This fixed stop limits the slew of a lifting arm's head: it stands on a foot plate about 36 mm wide at its outer end and wider toward the axis, which reaches from 86 to 146 mm from the slew axis, and either flank must meet a 40 mm round buffer centred 182 mm from the axis and 24 mm above the foot's top. With heights from that top, it must let the turning head pass: bolt ends down to 19 mm out to radius 135, a hub plate of radius 142 with its underside at 33, a shelf at 51, and a brake caliper whose jaw rises to 2.3 mm between radii 150 and 212, where its taller block begins. A buffer pushes with about 9 kN, and 60 stops are needed a year.

The stop has to stay low under the bolts and then rise to face the buffer. One upright plate does both, so I cut the profile by laser from 19 mm S355 and weld it to the foot.

From radius 92 to 138 it is only 16 mm high, 3 mm below the bolt ends. Its edge then slopes up past the hub plate to a head 42 mm high, which leaves 9 mm under the shelf. The head ends at radius 202, level with the buffer's outer edge and 10 mm short of the caliper's block. Beyond the foot its underside steps up by 5.3 mm, so it passes 3 mm over the jaw at its highest.

The thickness follows from bending at the foot's end. There 9 kN acts 36 mm away on a section 28 mm high: 324 N m over 1,690 mm³ is about 190 MPa, against a yield of 345 for S355 of this thickness.

The part in CadQuery (millimetres):

```python
"""Slew finger, drawn lying flat: x is the distance from the slew axis, y the height above the foot's top, z the thickness."""

import cadquery as cq

T13 = 12.7
T19 = 19.05
JAW_CLEAR = 5
BLADE_ROOT, BLADE_NECK, BLADE_HEAD, BLADE_LOW, BLADE_HIGH = 92, 138, (150, 202), 16, 42  # the slew's finger: low under the hub's nuts, then tall
BLADE_FOOT = (146, 18)
CALIPER_ANVIL = 13
BLADE_RISE = CALIPER_ANVIL + JAW_CLEAR - T13

(near, far), root = BLADE_HEAD, BLADE_FOOT[0]
result = (
    cq.Workplane("XY")
    .polyline([
        (BLADE_ROOT, 0), (root, 0), (root, BLADE_RISE), (far, BLADE_RISE), (far, BLADE_HIGH), (near, BLADE_HIGH),
        (BLADE_NECK, BLADE_LOW), (BLADE_ROOT, BLADE_LOW),
    ])
    .close()
    .extrude(T19)
    .edges("|Z and >X")
    .fillet(3)
)
```
